One small part has to hold a paint valve on a 2.5 mm bracket and carry the jet below it, with paint running through at up to 200 ml/min and 0.8 bar. From the bracket's underside upward there is a 10.4 mm hole, then the valve's M10 x 1 port, 12 mm deep, with an O-ring of 4 x 2 mm above 14 mm that wants an end face to press on; the valve can't turn, as its hose and wires are attached. Downward comes a jet with a G1/8 thread 5 mm long that stands out by 6 mm, and the road is 47 mm away, of which 25 must stay free. The part is taken out for cleaning with water, and 200 are made a year.

Since the valve can't turn, the holder does: it is a hollow bolt, screwed up through the bracket into the valve. It clamps the valve, feeds the jet and comes out with one spanner.

I turn it from 17 mm hexagon bar, so the spanner's flats come with the stock. Stainless 303 machines well and stands paint and water. The head is 11 mm high, which with the jet's 6 mm leaves 30 mm to the road.

The M10 x 1 stem is 14 mm long: 2.5 through the bracket and 11.5 into the port, where its end presses the O-ring. A relief under the head lets the thread run out, so the head seats flat.

The jet's port is threaded 6 mm deep and drilled to 8.5, which leaves 2.5 mm of head above it. A 2.8 mm bore joins the two ends; at 200 ml/min the paint moves through it at about 0.5 m/s.

The model, in OpenSCAD:

```openscad
// Nozzle holder. A hollow bolt: it is screwed up through the bracket into the valve, which need not turn.

$fn = 96;
eps = 0.01;

PASSAGE = 2.8;
HOLDER_AF = 17;
HOLDER_H = 11;
HOLDER_THREAD = [10, 1, 14];  // diameter, pitch, end of the stem
HOLDER_RELIEF = [8.4, 2];     // diameter, length
JET_THREAD = [9.728, 0.907];  // jet port G1/8
JET_L = 5;
HOLDER_STEM = [
    [HOLDER_THREAD[0] / 2 - 0.7, HOLDER_THREAD[2]],
    [HOLDER_THREAD[0] / 2, HOLDER_THREAD[2] - 0.7]
];
JET_DRILL = [8.8, JET_L + 3.5];  // diameter, depth

module hexagon(flats, length) {
    cylinder(d = flats / cos(30), h = length, $fn = 6);
}

// Revolves a half section of [radius, z] about Z.
module turn(profile) {
    rotate_extrude() polygon(profile);
}

module holder() {
    difference() {
        union() {
            translate([0, 0, -HOLDER_H]) hexagon(HOLDER_AF, HOLDER_H);
            turn(concat(
                [[0, HOLDER_THREAD[2]]],
                HOLDER_STEM,
                [
                    [HOLDER_THREAD[0] / 2, HOLDER_RELIEF[1]],
                    [HOLDER_RELIEF[0] / 2, HOLDER_RELIEF[1]],
                    [HOLDER_RELIEF[0] / 2, -eps],
                    [0, -eps]
                ]
            ));
        }
        translate([0, 0, -HOLDER_H - eps]) {
            cylinder(d = JET_THREAD[0], h = JET_L + 1 + eps);
            cylinder(d = JET_DRILL[0], h = JET_DRILL[1] + eps);
            cylinder(d = PASSAGE, h = HOLDER_H + HOLDER_THREAD[2] + 2 * eps);
        }
    }
}

holder();
```
